- Closes the wheel slot of a solder wire feeder and backs up the spring of its pinch lever.
- Datum: feed wheel's axis for y and z; the feeder's side face for x, positive outward.
- Slot in that face: 12 mm wide, round at the top about the wheel's axis, open below.
- M2 threads in the face at (y, z) = (11, −1) and (19, 1).
- The lever lies below, its top at z = −6, its pivot at y = 9.5, z = −9, the end of its tail at y = 24. It must be stopped after tilting 5°, tail upward.
- Spring: 3 mm across, upright at x = 2.5, y = 18; its upper end rests at z = −1.5 and pushes up with 14 N.
- Flux vapour and solder dust; 150 a year.

Three jobs fall together here: cover, spring seat and lever stop. One bar, 31 × 10.8 × 5 mm, does all three. I mill it from 6061-T6 flat bar.

The top edge is level with the top of the slot, at z = 6. The bottom edge is at z = −4.8, which leaves 1.2 mm above the lever. At the lid's end, 13.5 mm from the pivot, a 5° tilt lifts the lever by 13.5 × sin 5° = 1.2 mm, so this edge is the stop.

A flat-bottomed pocket, 3.2 mm wide and 3.3 mm deep, takes the spring from below and keeps it upright. With 5 mm of thickness, 0.9 mm of wall is left on each side of it.

Two countersunk M2 screws hold the lid without heads that stand out. Both sit on the spring's side of the slot, near the 14 N push. There is also a 5 mm through hole over the wheel.

The part in CadQuery (millimetres):

```python
"""Feeder lid. Here the feed wheel's axis lies at y = 0, z = 79, and the feeder's side face at x = 31."""

import cadquery as cq

CLEAR = {2: 2.4, 2.5: 2.9, 3: 3.4, 4: 4.5, 5: 5.5, 6: 6.6}  # ISO 273 medium
SINK = {2: 4.5, 2.5: 5.6, 3: 6.7}  # ISO 10642 heads

FEEDER_LID, FEEDER_LID_SCREWS = ((31, 36), (-8, 23), (74.2, 85)), [(11, 78), (19, 80)]
PINCH_SPRING_FITTED, PINCH_SPRING_AT = 7, (33.5, 18, 70.5)
LID_X = FEEDER_LID[0][1]
LID_Z = FEEDER_LID[2][0]

(x0, x1), (y0, y1), (z0, z1) = FEEDER_LID
outside = cq.Workplane("YZ", origin=(LID_X, 0, 0))

piece = (
    cq.Workplane("XY")
    .box(x1 - x0, y1 - y0, z1 - z0, centered=False)
    .translate((x0, y0, z0))
    .copyWorkplane(outside)
    .pushPoints(FEEDER_LID_SCREWS)
    .cskHole(CLEAR[2], SINK[2], 90)
    .copyWorkplane(outside)
    .pushPoints([(-3, 78)])
    .hole(5)
)

spring_pocket = (
    cq.Workplane("XY", origin=(PINCH_SPRING_AT[0], PINCH_SPRING_AT[1], LID_Z))
    .circle(3.2 / 2)
    .extrude(PINCH_SPRING_AT[2] + PINCH_SPRING_FITTED - LID_Z)
)

result = piece.cut(spring_pocket)
```
